- Middle gear of a robot's wheel drive; it turns freely on a 3 mm steel pin.
- Heights are from the case's floor, distances from the pin's axis. The cover is at z 10.5.
- Driven by an acetal pinion 19.8 mm away: module 0.6, 13 teeth, shift +0.3, z 4.3 to 10.2. A wheel of 12.4 radius on the same axis fills the space below z 4.3.
- Drives an acetal gear 23.6 mm away: module 0.8, 46 teeth, shift -0.3, z 0.3 to 5.6. Its hub, 12.1 across, rises above that.
- Reduction from the driving pinion: 53:13.
- Torque 0.14 N m in normal use and 0.23 N m at peak, with shocks from door strips; 276 rpm.
- Greased, closed case. 10,000 a year.

Both mating gears are acetal, so I use PA6: unlike plastics wear less on each other, and polyamide is tough when the wheel hits a door strip.

The loaded end is the pinion. The centre distance gives it 13 teeth of module 0.8. At peak it carries 0.23/0.0052 = 44 N. It is 5.8 long and meshes over 5.3: 44/(5.3 x 0.8 x 0.3) = 35 MPa at the root, and about 21 in normal use. The 0.3 supposes rounded roots, and from sharp corners there shocks would start cracks in PA6. So all tooth roots, on pinion and wheel, have a radius of 0.2. The rounding ends 0.26 short of where the mating teeth bear. The peak needs a life test.

The 53-tooth wheel sits on top, 4.1 wide. It runs 0.5 above the driven gear's teeth and 1.2 clear of its hub. The pinion passes the lower wheel by 1.2.

The recess is in the top face, 2 deep, and leaves a web of 2.1 with a hub 7.2 across. The bore is tightest, 3.14, at the pinion end, where the tooth load is highest. Wheel and pinion come from one shot.

CAD program (FreeCAD, mm):

```python
"""Second gear, about its pin's axis; z = 0 lies 3 below the case's floor."""

import math
import FreeCAD as App
import Part
from FreeCAD import Vector

STAGES = [(0.5, 12, 48), (0.6, 13, 53), (0.8, 13, 46)]  # module, pinion teeth, wheel teeth
SHIFT, BACKLASH = 0.3, 0.09
ROOT_R = 0.2  # rounds the teeth's roots, since shocks crack PA6 from sharp corners
GEAR_LOW, GEAR_MID, GEAR_TOP = 3.3, 9.1, 13.2
GEAR_PIN_D = 3
GEAR_PLAY = 0.14


def tan(degrees):
    return math.tan(math.radians(degrees))


def polar(r, degrees, about=Vector(0, 0, 0)):
    return about + Vector(r * math.cos(math.radians(degrees)), r * math.sin(math.radians(degrees)), 0)


def post(d, root, tip, draft):
    """A round boss or core pin, d across at its tip."""
    h = abs(tip - root)
    return Part.makeCone(d / 2 + h * tan(draft), d / 2, h, Vector(0, 0, root), Vector(0, 0, tip - root))


def bore(d, a, b):
    return Part.makeCylinder(d / 2, b - a, Vector(0, 0, a))


def gear_outline(module, teeth, shift):
    """Involute teeth of 20 degrees with rounded roots, one of them on +x."""
    pitch = module * teeth / 2
    base, tip, root = pitch * math.cos(math.radians(20)), pitch + module * (1 + shift), pitch - module * (1.25 - shift)

    def involute(r):
        return math.degrees(math.tan(math.acos(base / r)) - math.acos(base / r))

    def half(r):
        at_pitch = math.degrees((module * (math.pi / 2 + 2 * shift * tan(20)) - BACKLASH) / 2 / pitch)
        return at_pitch + involute(pitch) - involute(max(r, base))

    # where a rounding meets the flank, and its angle about the axis
    foot, turn = math.sqrt(root * (root + 2 * ROOT_R)), math.degrees(math.asin(ROOT_R / (root + ROOT_R)))
    radii = (foot, (max(base, root) + tip) / 2, tip)

    def rounding(a, s):
        centre = polar(root + ROOT_R, a + s * turn)
        return [polar(foot, a), polar(ROOT_R, a + s * (turn / 2 - 135), centre), polar(root, a + s * turn)]

    edges = []
    for k in range(teeth):
        mid = 360 * k / teeth
        rise = [polar(r, mid - half(r)) for r in radii]
        fall = [polar(r, mid + half(r)) for r in radii[::-1]]
        down = rounding(mid + half(foot), 1)
        up = rounding(mid + 360 / teeth - half(foot), -1)
        edges += [
            Part.Arc(*rise).toShape(),
            Part.LineSegment(rise[-1], fall[0]).toShape(),
            Part.Arc(*fall).toShape(),
            Part.Arc(*down).toShape(),
            Part.LineSegment(down[-1], up[-1]).toShape(),
            Part.Arc(*up[::-1]).toShape(),
        ]
    return Part.Face(Part.Wire(edges))


def gear_recess(stage, hub_r, z0, z1):
    module, _, teeth = STAGES[stage]
    return bore(module * teeth - 7 * module - 1, z0, z1).cut(bore(2 * hub_r, z0, z1))


pinion = gear_outline(*STAGES[2][:2], SHIFT).translated(Vector(0, 0, GEAR_LOW))
pinion = pinion.extrude(Vector(0, 0, GEAR_MID - GEAR_LOW))
wheel = gear_outline(STAGES[1][0], STAGES[1][2], -SHIFT).translated(Vector(0, 0, GEAR_MID))
wheel = wheel.extrude(Vector(0, 0, GEAR_TOP - GEAR_MID))

gear = pinion.fuse(wheel).removeSplitter()
gear = gear.cut(post(GEAR_PIN_D + GEAR_PLAY, GEAR_TOP, GEAR_LOW, 0.5))
gear = gear.cut(gear_recess(1, 3.6, GEAR_TOP - 2, GEAR_TOP))

result = gear.removeSplitter()
Part.show(result)
```
